Seven infrared distance sensors look out of a home robot's front through a low slot, which needs a dark cover that lets their light pass. In plan the body's skin is half an ellipse, 185 mm to each side and 205 mm forward of its centre, the datum. At the front it leans back 1.5 mm over the slot's height, to those 205 mm at the slot's top. The slot runs from 108.5 to 128 mm above the floor and ends on each side 33 mm ahead of the datum, with 11 mm radii at its upper corners. A bumper slides 12 mm back just beneath, its top edge at 107 mm. A support behind follows the cover's inner face at 0.1 mm, and the cover is glued to it. Twenty a year, indoors, wiped with household cleaner.

The skin leans so little over the slot's height that the cover can stand upright, and so curves in one direction only. A flat strip of infrared-passing acrylic can be laser cut and bent hot over a simple form; no mould is needed for 20 a year. Cutting and bending leave stresses in the acrylic, which household cleaner can turn into fine cracks, so the bent strip is annealed on its form for two hours at 80 °C and cooled slowly before it is glued.

The plan replaces the ellipse by three arcs: 169 mm radius across the nose and 207 mm along each side. Short straights of 3 mm join them, so each arc can be bent by itself. The front lies at 204.3 mm, just inside the skin.

The sheet is 2 mm thick. The support behind carries it, so more would only cost the sensors light.

The strip is 19 mm high and starts at 108.5 mm. That leaves 1.5 mm over the moving bumper and 0.5 mm under the skin. The ends stop 0.7 mm short of the slot's ends, and their upper corners have 10.5 mm radii to follow its corners.

The part in CadQuery (millimetres):

```python
"""Window."""

import math
import cadquery as cq

FAR = 400
BAND_Z = 108.5
BAND_TOP = 128
BAND_END = -33
WINDOW_T, WINDOW_NOSE_R, WINDOW_NOSE_ARC, WINDOW_SIDE_R, WINDOW_SIDE_ARC, WINDOW_FRONT = 2, 169, 40, 207, 43, -204.3


def polar(center, radius, angle):
    a = math.radians(angle)
    return center[0] + radius * math.cos(a), center[1] + radius * math.sin(a)


def window_plate(inset, z0, z1):
    """Plate within the window's plan, inset from its outer face: a nose arc between two side arcs."""
    turn = WINDOW_NOSE_ARC - 90
    nose_center = (0, WINDOW_FRONT + WINDOW_NOSE_R)
    # the side arc follows a short flat, tangent to both arcs
    side_center = polar(polar(nose_center, WINDOW_T * 1.5, WINDOW_NOSE_ARC), WINDOW_NOSE_R - WINDOW_SIDE_R, turn)

    nose_end = polar(nose_center, WINDOW_NOSE_R - inset, turn)
    start, middle, end = (
        polar(side_center, WINDOW_SIDE_R - inset, turn + WINDOW_SIDE_ARC * t) for t in (0, 0.5, 1)
    )

    def left(point):
        return -point[0], point[1]

    return (
        cq.Workplane("XY", origin=(0, 0, z0))
        .moveTo(*left(end))
        .threePointArc(left(middle), left(start))
        .lineTo(*left(nose_end))
        .threePointArc((0, WINDOW_FRONT + inset), nose_end)
        .lineTo(*start)
        .threePointArc(middle, end)
        .close()
        .extrude(z1 - z0)
    )


def window_band(outer, inner, z0, z1):
    return window_plate(outer, z0, z1).cut(window_plate(inner, z0, z1))


# side profile, with its upper rear corner rounded
envelope = (
    cq.Workplane("YZ")
    .moveTo(-FAR, 0)
    .lineTo(BAND_END - 0.7, 0)
    .lineTo(BAND_END - 0.7, BAND_TOP - 0.5 - 10.5)
    .tangentArcPoint((BAND_END - 0.7 - 10.5, BAND_TOP - 0.5), relative=False)
    .lineTo(-FAR, BAND_TOP - 0.5)
    .close()
    .extrude(FAR, both=True)
)

result = window_band(0, WINDOW_T, BAND_Z, BAND_TOP - 0.5).intersect(envelope)
```
